- Closes the free end of an adjusting screw on a hand tool, so that the nut can't run off and the tip can't scratch.
- Datum: the screw's tip. The last 3 mm of its M3 × 0.5 thread is free for this part, and the tip has a 0.3 mm chamfer.
- The nut arrives along the screw, either turned or slid quickly by hand. Its end face is flat, 10 mm across, with a 3.2 mm bore.
- It must not unscrew when the nut is backed off against it.
- Damp hands and cutting oil.
- 10,000 a year.

A 6 mm ball is smooth from every side and wider than the nut's 3.2 mm bore, so the nut stops against it.

The side facing the nut is cut flat, 2.4 mm from the ball's centre. That leaves a face 3.6 mm across round the thread, against which the nut stops squarely.

The hole is blind, so the screw's tip stays covered. It is tapped 3.75 mm deep for 3 mm of screw, and drilled to a flat bottom at 4.5 mm to leave room under the tap. The ball is 5.4 mm long from flat to crown, so 0.9 mm of metal remains behind the hole.

Threadlocker holds it when the nut is backed hard against it.

Free-cutting brass C360 suits a small piece that is drilled, tapped and form turned on the bar. It doesn't rust, so it needs no plating.

CAD program (CadQuery, mm):

```python
"""End ball. Its flat is at z = 0."""

import cadquery as cq

THREAD = 3
PITCH = 0.5
BALL_D, BALL_FLAT = 6, 2.4
BALL_TAP = 3.75
BALL_DRILL = 4.5

above_flat = cq.Workplane("XY").box(
    2 * BALL_D, 2 * BALL_D, 2 * BALL_D, centered=(True, True, False)
)
tap = cq.Workplane("XY").circle(THREAD / 2).extrude(BALL_TAP)
drill = cq.Workplane("XY").circle((THREAD - PITCH) / 2).extrude(BALL_DRILL)

ball = (
    cq.Workplane("XY", origin=(0, 0, BALL_FLAT))
    .sphere(BALL_D / 2)
    .intersect(above_flat)
    .cut(tap)
    .cut(drill)
)

result = ball
```
